- Carries a stepper driver's circuit board beside its motor, and takes the chip's heat, about 1.5 W, to the motor bracket.
- Datum: midway between two M3 threads, 20 apart across, in the edge of the 7 mm thick bracket plate. x runs back along the motor, whose side lies 0.3 below the bracket's edge.
- Board: four M3 fixings at x 28 and 55, y ±21. Its underside lies 6 above the bracket's edge.
- Chip: a soft pad, 18 square and 3.5 thick when free, under the board at x 38, y 9. It should be squeezed by about 0.5.
- Motor leads, with their plug, come up at x 51.1, y 0, and need 13 across.
- A cover of 66 x 56, from x -3.5 to 62.5, closes over it.
- One in three rides on a moving axis. 300 a year.

This is a flat plate that has to conduct heat, so it is laser-cut from 5052 sheet with no bends.

The pad fixes the thickness. The board's underside is 6 mm up, and a 3 mm plate leaves a 3 mm gap, which squeezes the 3.5 mm pad by 0.5. The same 3 mm carries the heat sideways to the bracket and is stiff enough to hang from one end on two M3 screws.

The outline follows the cover, 66 x 56 mm with 6 mm corners, so nothing stands out beyond it. Four 4.2 mm holes take pressed-in standoffs for the board, so there are no loose nuts between plate and motor, where only 0.3 mm is free. A 14 mm hole lets the motor's plug through with its leads on. It runs under one corner of the pad, by 2.9 mm along and 5.7 mm across, so about 4% of the pad has no plate beneath it. That much contact can be spared, but the plug no longer passes once the pad is on: bring the plug through first, then stick the pad down. Two 3.4 mm holes, 3.5 mm from the front edge, meet the middle of the bracket's plate.

The part in build123d (millimetres):

```python
"""Driver base."""

from functools import cache
from build123d import *

MOTOR_LEADS = 47.6
BRACKET_PLATE = 7
DRIVER_L = 66
DRIVER_W = 56
DRIVER_R = 6
DRIVER_BASE_T = 3
BOARD_X = 4.5
BOARD_HOLES = [(x, y) for x in (-6, 21) for y in (-21, 21)]
STANDOFF_HOLE = 4.2
DRIVER_SCREW_Y = 10
DRIVER_SCREW_X = BRACKET_PLATE / 2 - DRIVER_L / 2
LEADS_X, LEADS_D = BRACKET_PLATE + MOTOR_LEADS - DRIVER_L / 2, 14  # passes the motor's plug
CLEARANCE = {3: 3.4, 4: 4.5, 5: 5.5, 6: 6.6}
DOWN = (Align.CENTER, Align.CENTER, Align.MAX)


def bore(d, depth, lead_in=0):
    Cylinder(d / 2, depth, align=DOWN, mode=Mode.SUBTRACT)
    if lead_in:
        Cone(d / 2, d / 2 + lead_in, lead_in, align=DOWN, mode=Mode.SUBTRACT)


DRIVER_POSTS = [(x + BOARD_X, y) for x, y in BOARD_HOLES]
DRIVER_BASE_HOLES = [((LEADS_X, 0), LEADS_D), *[((DRIVER_SCREW_X, y), CLEARANCE[3]) for y in (-DRIVER_SCREW_Y, DRIVER_SCREW_Y)], *[(at, STANDOFF_HOLE) for at in DRIVER_POSTS]]


@cache
def make_driver_base():
    """Carries the board and takes the chip's heat to the motor bracket. The origin is the middle of the underside, at x 29.5 from the brief's datum."""
    with BuildPart() as base:
        with BuildSketch():
            RectangleRounded(DRIVER_L, DRIVER_W, DRIVER_R)
        extrude(amount=DRIVER_BASE_T)
        for at, d in DRIVER_BASE_HOLES:
            with Locations((*at, DRIVER_BASE_T)):
                bore(d, DRIVER_BASE_T)
    return base.part


result = make_driver_base()
```
